This piece closes the rear of a stepper motor and carries its rear bearing. Depths run from the end of the stator stack; positions are from the motor's axis, seen from the stack, with x to the right and y up.

- Stack: 86 mm square with recessed corners, flats 57 mm wide, bore 50 mm H6. The bearing must run true to that bore, as the rotor's air gap is 0.1 mm. The rotor begins 4.5 mm inside the bore.
- Bearing 35 mm across, from 0 to 11 mm deep, free to slide. Behind it lie a shim and a wave washer, together 2.2 mm, pushing with 60 N.
- Four M4 tie screws at (25, 38.7) and every 90° on. Their tips reach 15.6 mm deep; each pulls 2.5 kN.
- An insulating cup round the winding: octagonal, 38.9 mm from axis to flats, 14.7 mm deep. The bearing boss passes through a 53 mm hole in it, and a 52.4 mm hole in the circuit board.
- A circuit board's tab, 12 mm wide, leaves through the top, 8.2 to 9.8 mm deep.
- A cable cover sits on top, with M2.5 screws 9.4 mm either side of centre, 4.8 mm deep, reaching 3.8 mm into the wall. Two ribs under it, 12.8 mm over their outsides, locate it in the tab's way out: they reach 1.5 mm in, from 2.6 to 7 mm deep. A cable clamp's foot, also 12.8 mm wide, reaches 2.5 mm in at the rim.
- Bearing load 69 N sideways. It may reach 20 mm deep at most. 50,000 a year.

The air gap decides this piece. A 49.98 mm spigot enters the stator bore with 3 mm of land, and it is turned in the same chucking as the bearing seat, so the two stay within 0.025 mm.

The rest is die-cast A380, with 1° of draft outside and 2° inside. The cover is 18 mm deep with a 3 mm floor. Eight pockets thin the bearing boss to walls of about 2 to 3 mm. They go 14 mm deep, which leaves 4 mm behind them; if they ended at 7.6 mm, a solid ring about 8 mm thick and 10 mm high would be left round the bearing seat, and it might cast porous. At 2° of draft the die's blades for them are still 2.3 mm thick at the tip, where 3° would leave 1.7 mm. The seat's floor lies 13.2 mm deep for bearing, shim and washer.

The M4 threads run in the last 10 mm, which gives the screws about 7 mm of engagement. Above them the holes open to 4.5 mm. A notch 14 mm wide at the cast rim lets the board's tab out. The side wall is about 4 mm thick at the M2.5 holes, so the screw tips end inside it.

The model, in build123d:

```python
"""Rear cover.

z = 0 is the rear face and the rim, on the stack's end, is z = 18, so a depth from the stack's end is 18 - z; y is up.
"""

import functools
import math
from build123d import *

FRAME = 86
FLAT_WIDTH = 57
RECESS_RADIUS = 7
EDGE_RADIUS = 4.5
REAR_LENGTH = 18
STACK_LENGTH = 83
TIE_AT = (25, 38.7)  # one tie screw; the others follow every 90 degrees
TIE_D = 4
TIE_CLEARANCE = 4.5
TIE_THREAD_LENGTH = 10  # in the rear cover
POLES = 8
BORE = 50  # H6
CORE_LENGTH = 16.5
MAGNET_THICKNESS = 4
SPACER_LENGTH = 4.5
BEARING_D = 35  # 6202
HOUSING_D = BEARING_D + 0.01  # H6
BEARING_WIDTH = 11
WAVE_HEIGHT = 1.7  # 3 when free: 60 N
SHIM_THICKNESS = 0.5
LEAD_IN = 0.5  # chamfer on the bearing bore and the spigot
DRAFT = 1  # degrees, outside
CORE_DRAFT = 2  # degrees, inside
STOCK = 0.4  # on faces that are turned
COVER_WALL = 3
REAR_EDGE_RADIUS = 0.8
ROOM = 39.1  # axis to the flats of the winding room
ROOM_CORNER = 3
ROOM_FILLET = 0.8
SPIGOT_D = BORE - 0.02  # centres the cover in the stator's bore
SPIGOT_LENGTH = 3.5  # 3 of it is land, on six sheets
SPIGOT_RUN_OUT = 0.5  # it is turned on past the rim, so its root needs no undercut
BOSS_POCKETS = 8
BOSS_POCKET_R, BOSS_POCKET_WIDTH, BOSS_POCKET_ARC, BOSS_POCKET_DEPTH = 21.4, 3.6, 26, 17.9  # deep from the cast spigot's end, so 14 from the rim: no thick ring is left round the seat
LOBE_CORE_D = 3.8  # cored holes that thin the corners
RELIEF_D, RELIEF_DEPTH = 29, 0.6  # sinks the middle of the seat's floor, so that only a ring of it is turned
PASSAGE_WIDTH = 14  # notch for the board's tab, at the cast rim
PASSAGE_FLOOR = 4.5
HOOD_SETBACK = 1  # from the rear face
HOOD_SCREW_AT = (9.4, 12.2)
HOOD_SCREW_D = 2.5
POLE_ANGLE = 360 / POLES
MAGNET_STACK = 2 * CORE_LENGTH + MAGNET_THICKNESS
ROTOR_Z = REAR_LENGTH + STACK_LENGTH / 2 - MAGNET_STACK
REAR_BEARING_Z = ROTOR_Z - SPACER_LENGTH - BEARING_WIDTH
REAR_SEAT_Z = REAR_BEARING_Z - WAVE_HEIGHT - SHIM_THICKNESS
UP = (Align.CENTER, Align.CENTER, Align.MIN)


def tan(degrees):
    return math.tan(math.radians(degrees))


def turned(point, degrees):
    """A point of the cross-section, turned about the axis."""
    v = Vector(*point).rotate(Axis.Z, degrees)
    return v.X, v.Y


TIE_HOLES = [turned(TIE_AT, a) for a in range(0, 360, 90)]
SPARE_HOLES = [(-x, y) for x, y in TIE_HOLES]
HOOD_SEAT = Plane((0, FRAME / 2 - (REAR_LENGTH + STOCK - HOOD_SETBACK) * tan(DRAFT), HOOD_SETBACK), x_dir=(-1, 0, 0), z_dir=(0, 1, -tan(DRAFT)))
HOOD_SCREWS = [(side * HOOD_SCREW_AT[0], HOOD_SCREW_AT[1]) for side in (-1, 1)]


def frame_outline(grow=0.0):
    """The square with its four recessed corners."""
    with BuildSketch() as outline:
        Rectangle(FRAME + 2 * grow, FLAT_WIDTH + 2 * grow)
        Rectangle(FLAT_WIDTH + 2 * grow, FRAME + 2 * grow)
        fillet(outline.vertices().sort_by_distance((0, 0, 0))[:4], RECESS_RADIUS - grow)
        fillet(outline.vertices().sort_by_distance((0, 0, 0))[-8:], EDGE_RADIUS + grow)
    return outline.sketch


def octagon(flats, corner=0.0):
    """An octagon with a side behind each pole; flats is the distance from the axis."""
    with BuildSketch() as outline:
        RegularPolygon(flats, POLES, major_radius=False, rotation=POLE_ANGLE / 2)
        if corner:
            fillet(outline.vertices(), corner)
    return outline.sketch


def winding_room(depth):
    """What the die's core takes out of a cover: the room for the end turns, round the bearing boss. The rim is z = 0, and +z goes in."""
    with BuildPart() as room:
        with BuildSketch(Plane.XY.offset(-STOCK)):
            add(octagon(ROOM, ROOM_CORNER))
        extrude(amount=depth + STOCK, taper=CORE_DRAFT)
        with Locations((0, 0, -STOCK)):
            foot = SPIGOT_D / 2 + STOCK
            Cone(foot, foot + (depth + STOCK) * tan(CORE_DRAFT), depth + STOCK, align=UP, mode=Mode.SUBTRACT)
        fillet(room.faces().sort_by(Axis.Z)[-1].edges(), ROOM_FILLET)
        with Locations(*[(x, y, -STOCK) for x, y in TIE_HOLES + SPARE_HOLES]):
            Cone(LOBE_CORE_D / 2, LOBE_CORE_D / 2 - (depth - 2) * tan(CORE_DRAFT), depth - 2, align=UP)
        fillet(room.edges(Select.LAST).group_by(Axis.Z)[-1], ROOM_FILLET)
    return room.part


def raw_spigot():
    """The boss's end as cast, where it stands out of the rim."""
    foot, height = SPIGOT_D / 2 + STOCK, SPIGOT_LENGTH
    with BuildPart() as spigot:
        with Locations((0, 0, -STOCK - height)):
            Cone(foot - height * tan(CORE_DRAFT), foot, height, align=UP)
    return spigot.part


def boss_cores(seat):
    """The cored bearing bore, with its relief, and the pockets that thin the boss."""
    top = -SPIGOT_LENGTH - STOCK
    mouth, floor = BEARING_D / 2 - STOCK * 0.75, seat - STOCK
    with BuildPart() as cores:
        with BuildSketch(Plane.XZ) as section:
            Polygon((0, top), (mouth, top), (mouth - (floor - top) * tan(CORE_DRAFT), floor), (RELIEF_D / 2, floor),
                    (RELIEF_D / 2 - RELIEF_DEPTH - STOCK, seat + RELIEF_DEPTH), (0, seat + RELIEF_DEPTH), align=None)
            fillet(section.vertices().sort_by(Axis.X)[-2], ROOM_FILLET)
        revolve(axis=Axis.Z)
        with BuildSketch(Plane.XY.offset(top)):
            for k in range(BOSS_POCKETS):
                SlotArc(Edge.make_circle(BOSS_POCKET_R, Plane.XY, (k + 0.5) * POLE_ANGLE - BOSS_POCKET_ARC / 2, (k + 0.5) * POLE_ANGLE + BOSS_POCKET_ARC / 2), BOSS_POCKET_WIDTH)
        extrude(amount=BOSS_POCKET_DEPTH, dir=(0, 0, 1), taper=CORE_DRAFT)
        fillet(cores.edges().filter_by_position(Axis.Z, top + BOSS_POCKET_DEPTH - 0.1, top + BOSS_POCKET_DEPTH + 0.1).filter_by(Plane.XY), ROOM_FILLET)
    return cores.part


def turned_inside(seat):
    """What one chucking takes off a cover: rim, spigot, bearing bore and its shoulder."""
    spigot, bore, top = SPIGOT_D / 2, HOUSING_D / 2, -SPIGOT_LENGTH
    with BuildPart() as chips:
        with BuildSketch(Plane.XZ):
            Polygon((0, top - 1), (FRAME, top - 1), (FRAME, 0), (spigot + 2, 0), (spigot + 2, SPIGOT_RUN_OUT),
                    (spigot, SPIGOT_RUN_OUT), (spigot, top + LEAD_IN), (spigot - LEAD_IN, top),
                    (bore + LEAD_IN, top), (bore, top + LEAD_IN), (bore, seat), (0, seat), align=None)
        revolve(axis=Axis.Z)
    return chips.part


REAR_RIM = Location((0, 0, REAR_LENGTH), (0, 180, 0))  # the rear cover's rim, looking in
REAR_SEAT_DEPTH = REAR_LENGTH - REAR_SEAT_Z


def rear_skin():
    with BuildPart() as skin:
        with BuildSketch(Plane(REAR_RIM).offset(-STOCK)):
            add(frame_outline())
        extrude(amount=REAR_LENGTH + STOCK, taper=DRAFT)
        fillet(skin.faces().sort_by(Axis.Z)[0].edges(), REAR_EDGE_RADIUS)
    return skin.part


def core_passage():
    """The notch in the rear cover's top wall."""
    depth = REAR_LENGTH + STOCK - PASSAGE_FLOOR
    with BuildPart() as notch:
        with BuildSketch(Plane.XZ.offset(-ROOM + 2)) as outline:
            with Locations((0, REAR_LENGTH + STOCK)):
                Trapezoid(PASSAGE_WIDTH, depth, 90 - CORE_DRAFT, align=(Align.CENTER, Align.MIN), rotation=180)
            fillet(outline.vertices().group_by(Axis.Y)[0], ROOM_FILLET)
        extrude(amount=-(FRAME / 2 - ROOM + 4))
    return notch.part


@functools.cache
def rear_casting():
    with BuildPart() as casting:
        add(rear_skin())
        with Locations(REAR_RIM):
            add(raw_spigot())
            add(winding_room(REAR_LENGTH - COVER_WALL), mode=Mode.SUBTRACT)
            add(boss_cores(REAR_SEAT_DEPTH), mode=Mode.SUBTRACT)
        add(core_passage(), mode=Mode.SUBTRACT)
    return casting.part


with BuildPart() as cover:
    add(rear_casting())
    with Locations(REAR_RIM):
        add(turned_inside(REAR_SEAT_DEPTH), mode=Mode.SUBTRACT)
    with Locations(*[Location((x, y, 0), (180, 0, 0)) for x, y in TIE_HOLES]):  # M4, right through
        CounterSinkHole(TIE_D / 2, TIE_CLEARANCE / 2, REAR_LENGTH, 90)
    with Locations(*[(x, y, TIE_THREAD_LENGTH) for x, y in TIE_HOLES]):
        Cylinder(TIE_CLEARANCE / 2, REAR_LENGTH - TIE_THREAD_LENGTH, align=UP, mode=Mode.SUBTRACT)
    with Locations(*[HOOD_SEAT.location * Pos(x, y) for x, y in HOOD_SCREWS]):  # M2.5 for the cable cover
        Hole(HOOD_SCREW_D / 2, FRAME / 2 - ROOM + 1)

result = cover.part
```
